Please design the deck that fills the front part of an open bay in the base of an equipment stand, and carries half of a transformer.

Take the deck's centre as datum, x to the right and y to the rear. The bay is 320.7 mm wide between steel tubes. Cleats on both sides offer M5 threads at x ±111.35, y ±112.5 and ±147.5; their faces lie about 2 mm below the tubes' tops, and the deck should end up level with those tops. Another deck begins at y 183.

The transformer weighs 10.5 kg. Its two front feet stand at x -128.75 and 1.25, y 80, with M5 threads opening downwards; its rear feet stand on the other deck. The bay's width may be 1 mm out. It's a clean room, wiped with alcohol. 40 a year.

At 40 a year this is a laser-cut and folded sheet, in 1.9 mm DC01, powder coated so that it wipes clean. That thickness on the cleats brings the deck level with the tubes.

The deck is 308 mm wide, which leaves 6.35 mm on each side, ample for a bay that is 1 mm out. It is 360 mm long, so it covers both rows of cleats and stops 3 mm short of the next deck. The front and rear edges fold down by 38 mm. They stiffen the sheet across the bay and leave the upper side free for equipment.

Eight 6 mm holes over the cleats give the M5 screws half a millimetre of play all round. Two 5.5 mm holes lie under the transformer's front feet, and its screws go in from below.

The part in CadQuery (millimetres):

```python
"""Left tray."""

import cadquery as cq

LEG = 152.4
LEG_X = 587.4
RAIL_W = 127
RAIL_X = LEG_X + (LEG - RAIL_W) / 2
CROSS_W = 50.8
CROSS_X = 190.5
TRAY_T, TRAY_LIP, TRAY_FRONT = 1.9, 38, -320
SIDE_TRAY_W = 308
SIDE_TRAY_L = 360
SIDE_BAY = RAIL_X - RAIL_W / 2 - CROSS_X - CROSS_W / 2
SIDE_TRAY_X = CROSS_X + (CROSS_W + SIDE_BAY) / 2
CLEAT_HOLE, CLEAT_PITCH, CLEAT_IN = 49, 35, 50
TRANSFORMER = (-440, 5)
TRANSFORMER_PITCH = (130, 130)
CLEARANCE = {3: 3.4, 4: 4.5, 5: 5.5, 6: 6.6, 8: 9, 10: 11}  # ISO 273, medium
CORNERS = [(-1, -1), (1, -1), (1, 1), (-1, 1)]
SIDES = (-1, 1)


def grid(l, w):
    return [(sx * l / 2, sy * w / 2) for sx, sy in CORNERS]


def bent_channel(w, l, h, t):
    """Sheet bent to a U at an inside radius of one thickness: its back under z = 0, its legs down."""
    outside = (
        cq.Workplane("XY", origin=(0, 0, -h))
        .box(w, l, h, centered=(True, True, False))
        .edges("|X and >Z")
        .fillet(2 * t)
    )
    inside = (
        cq.Workplane("XY", origin=(0, 0, -h))
        .box(w, l - 2 * t, h - t, centered=(True, True, False))
        .edges("|X and >Z")
        .fillet(t)
    )
    return outside.cut(inside)


def cleat_rows(l):
    """From a tray's middle."""
    return (CLEAT_IN - l / 2, l / 2 - CLEAT_IN)


def tray(w, l, bay):
    """Its top on z = 0, with a lip folded down in front and behind."""
    return (
        bent_channel(w, l, TRAY_LIP, TRAY_T)
        .faces(">Z")
        .workplane(origin=(0, 0, 0))
        .pushPoints([(x, row + y) for row in cleat_rows(l) for x, y in grid(bay - 2 * CLEAT_HOLE, CLEAT_PITCH)])
        .hole(6)
    )


def transformer_holes(middle, row):
    """In a left tray with its middle at that y, under the transformer's front (-1) or rear (1) feet."""
    return [
        (TRANSFORMER[0] + SIDE_TRAY_X + s * TRANSFORMER_PITCH[0] / 2, TRANSFORMER[1] - middle + row * TRANSFORMER_PITCH[1] / 2)
        for s in SIDES
    ]


result = (
    tray(SIDE_TRAY_W, SIDE_TRAY_L, SIDE_BAY)
    .faces(">Z")
    .workplane(origin=(0, 0, 0))
    .pushPoints(transformer_holes(TRAY_FRONT + SIDE_TRAY_L / 2, -1))
    .hole(CLEARANCE[5])
)
```
